This is the base of a drone's seed spreader: it carries a turning gate under the hopper's funnel and everything that hangs below. From the gate's axis and underside: the gate is 3 mm thick, 137.5 mm across its teeth, with a 30 mm bore to run on; the funnel has M4 threads at 31 mm height on a 77 mm radius, six of them, and three 50 degree ports between radii of 21 and 56 mm; a servo's shaft stands 90 mm out with a 52.5 mm pinion, and its lugs seat 14 mm below, each with two holes for 2.9 mm tapping screws, 10 mm apart, 14 mm from the shaft on one side and 34 mm on the other. Counted round the axis from the servo, the funnel's threads start at 30 degrees, its ports' middles at 60 and the guard's screws at 45, each set evenly spaced. A disc motor hangs on the axis by three M3 screws on a 16 mm circle, a guard by four 2.9 mm tapping screws on a 102 mm radius; about 3 kg hangs here through landings of 3 g, among dust and fertiliser, and 1,000 are made a year.

So many seats on one level suit a moulding, and glass-filled nylon holds the gate's bearing and the gear centres stiffly. I make it a shallow dish, 244 mm across and 18 mm high, with a 3 mm floor. The size comes from the pinion, whose tips pass the wall with about 2 mm to spare.

Six posts rise to the funnel, just outside the gate's teeth. They are cored from below, which keeps their walls near 2.3 mm and lets short screws sit under the 2.5 mm caps at their tops. Even at 3 g each carries only about 15 N.

A ring of 29.7 mm guides the gate. It ends 0.2 mm below the gate's top, so it can't touch the funnel. The floor repeats the funnel's three ports.

Four small posts below carry the servo at its depth, with a 21 mm hole for its horn, and a 14 mm hole passes the leads.

The model, in FreeCAD:

```python
"""Spreader housing. Z = 0 is the floor's underside, 3 mm below the gate's underside."""

import math
import FreeCAD as App
import Part
from FreeCAD import Vector

WALL = 2.6
FLOOR = 3
WALL_FILLET, RIB_FILLET = 1.3, 0.8  # inside corners of the mouldings: between walls, and along ribs and bosses
HOUSING_R, HOUSING_H, POST_R, POST_H, POST_CAP = 122, 18, 77, 34, 2.5
PORT_IN = 21
PORT_OUT = 56
PORT_ANGLE = 50
GATE_HUB = 30
MODULE, GATE_TEETH, PINION_TEETH = 2.5, 53, 19
PINION_X = MODULE * (GATE_TEETH + PINION_TEETH) / 2
SERVO_EARS = (-14, 34)
SERVO_POST = 11
LEAD_HOLE = (50, 58)
DISC_MOTOR_SCREW = 8
GUARD_SCREW_R = 102


def polar(r, degrees):
    return r * math.cos(math.radians(degrees)), r * math.sin(math.radians(degrees))


def circle_of(r, count, start=0):
    return [polar(r, start + 360 * k / count) for k in range(count)]


def rounds(d, start, end, centres=((0, 0),)):
    """Upright cylinders."""
    return [Part.makeCylinder(d / 2, end - start, Vector(x, y, start)) for x, y in centres]


def cones(d_start, d_end, start, end, centres=((0, 0),)):
    """Upright bosses or cored holes with their draft."""
    return [Part.makeCone(d_start / 2, d_end / 2, end - start, Vector(x, y, start)) for x, y in centres]


def circles_at(shape, z, max_radius=HOUSING_R):
    """The circular edges at a height, up to a radius."""
    return [e for e in shape.Edges
            if isinstance(e.Curve, Part.Circle)
            and abs(e.CenterOfMass.z - z) < 0.01
            and e.Curve.Radius < max_radius]


def ports():
    sector = Part.makeCylinder(PORT_OUT, FLOOR, Vector(0, 0, 0), Vector(0, 0, 1), PORT_ANGLE)
    port = sector.cut(Part.makeCylinder(PORT_IN, FLOOR))
    return [port.rotated(Vector(0, 0, 0), Vector(0, 0, 1), middle - PORT_ANGLE / 2) for middle in (60, 180, 300)]


SPREADER_POSTS = circle_of(POST_R, 6, 30)
GUARD_SCREWS = circle_of(GUARD_SCREW_R, 4, 45)
SERVO_HOLES = [(x, y) for x in (-5, 5) for y in SERVO_EARS]
SERVO_SCREWS = [(PINION_X + x, y) for x, y in SERVO_HOLES]

part = Part.makeCone(HOUSING_R - 1, HOUSING_R, HOUSING_H)
part = part.cut(Part.makeCone(HOUSING_R - 3.2, HOUSING_R - 2.2, HOUSING_H - FLOOR, Vector(0, 0, FLOOR)))
part = part.makeFillet(WALL_FILLET, circles_at(part, FLOOR))
part = part.makeFillet(WALL_FILLET + WALL, circles_at(part, 0))

bosses = cones(14.4, 13, FLOOR, POST_H, SPREADER_POSTS)
bosses += cones(6, 6.4, -SERVO_POST, 0, SERVO_SCREWS)
bosses += cones(6.4, 6, FLOOR, 10, GUARD_SCREWS)
part = part.fuse(bosses).removeSplitter()
part = part.makeFillet(RIB_FILLET, circles_at(part, 0, 10) + circles_at(part, FLOOR, 10))

part = part.cut(cones(9.8, 8.4, 0, POST_H - POST_CAP, SPREADER_POSTS))
part = part.cut(rounds(4.5, 0, POST_H, SPREADER_POSTS))
part = part.fuse(rounds(GATE_HUB - 0.3, FLOOR, 5.8)).removeSplitter()
part = part.cut(rounds(GATE_HUB - 5, FLOOR, 6))
part = part.cut(rounds(3.4, 0, FLOOR, circle_of(DISC_MOTOR_SCREW, 3)))
part = part.cut(ports())
part = part.cut(rounds(21, 0, FLOOR, [(PINION_X, 0)]))
part = part.cut(rounds(14, 0, FLOOR, [LEAD_HOLE]))
part = part.cut(cones(2.5, 2.3, -SERVO_POST, -1, SERVO_SCREWS))
part = part.cut(rounds(2.4, 0, 10, GUARD_SCREWS))

result = part.removeSplitter()
Part.show(result)
```
